An electrician works a panel disconnector by a flat steel lever that swings 160° at the cabinet's front. The lever's end needs a grip.

- The lever is 4 mm plate. A 5 mm hole, 155 mm from the pivot, marks the grip's centre.
- The plate is 18 mm wide at the hole and narrows toward its end, 8 mm further out, where the corners are rounded to 5 mm.
- The hand changes its hold during the swing, so the grip must suit it from any side.
- At both ends of the swing the grip's centre stands 48 mm in front of the door post, and fingers must fit between.
- The grip takes up to 300 N in the direction of the swing, when the lever is pushed against its stop. It must not turn, rattle or slide off.

The air is dry and indoor. Yearly need: 3,000.

A ball feels the same from every side, which suits a hand that turns through 160°. At 32 mm across it leaves 48 - 16 = 32 mm for fingers in front of the post.

The lever's end is a thin plate with no thread, so I mould the ball straight onto it in phenolic. The lever lies in the mould's parting plane, through the middle of the ball, and both halves draw off without an undercut. Phenolic sets hard and takes the plate's exact shape, so there is no play to rattle and no screw to work loose.

The flat plate stops the ball from turning. Since the plate narrows outward, the ball could slide off, but phenolic fills the 5 mm hole and locks it.

Along each edge, about 20 mm of the plate lies inside. Its 4 mm edge presses on the phenolic with 300 / (20 × 4) = 4 MPa on average. Beyond the plate's end the ball is still 8 mm thick.

CAD program (build123d, mm):

```python
"""Knob. Moulded over the handle's tang."""

from math import cos, radians, sin
from build123d import *

PLATE_T = 4
RIVET_HOLE = 4.2
STOP_R = 24
STOP_ANGLE = 20
STOP_D = 8
SQUARE = 11
HANDLE_R = 155
HANDLE_EYE = 24
HANDLE_W = 34
HANDLE_NECK = 22
HANDLE_RIVET = (30, -3)
RIB_AT, RIB_L, RIB_W, RIB_H = 86, 60, 5.5, 1.5
KNOB_D = 32
TANG_W, TANG_END, TANG_HOLE = 16, HANDLE_R + 8, 5


def polar(r, angle):
    return Vector(r * cos(radians(angle)), r * sin(radians(angle)))


def handle_part(corners, radii, thickness, seat, stop_hole):
    """A plate that sits on the spindle and takes the rivet and the stop screw."""
    with BuildPart() as plate:
        with BuildSketch():
            with BuildLine():
                FilletPolyline(*corners, radius=radii, close=True)
            make_face()
            add(seat, mode=Mode.SUBTRACT)
        extrude(amount=thickness)
        for at, d in ((HANDLE_RIVET, RIVET_HOLE), (polar(STOP_R, STOP_ANGLE), stop_hole)):
            with Locations(at):
                Hole(d / 2)
    return plate.part


def handle_blank(stop_hole):
    e = HANDLE_EYE / 2
    half = [(-e, e - 1), (STOP_R, HANDLE_W / 2), (HANDLE_R - KNOB_D / 2, HANDLE_NECK / 2), (TANG_END, TANG_W / 2)]
    radii = (e, 40, 20, 5)
    plate = handle_part([(x, -y) for x, y in half] + half[::-1], radii + radii[::-1], PLATE_T, RectangleRounded(SQUARE, SQUARE, 0.5), stop_hole)
    with BuildPart() as blank:
        add(plate)
        with Locations((HANDLE_R, 0)):  # keys the knob
            Hole(TANG_HOLE / 2)
    return blank.part


def make_handle():
    blank = handle_blank(STOP_D)  # tapped M8
    with BuildPart() as handle:
        add(blank)
        for z, mode in ((PLATE_T, Mode.ADD), (0, Mode.SUBTRACT)):  # embossed rib
            with BuildSketch(Plane.XY.offset(z)), Locations((RIB_AT, 0)):
                SlotOverall(RIB_L + 2 * RIB_H, RIB_W + 2 * RIB_H)
            extrude(amount=RIB_H, taper=45, mode=mode)
    return handle.part


tang = Pos(-HANDLE_R, 0, -PLATE_T / 2) * make_handle()
with BuildPart() as knob:
    Sphere(KNOB_D / 2)
    add(tang, mode=Mode.SUBTRACT)

result = knob.part
```
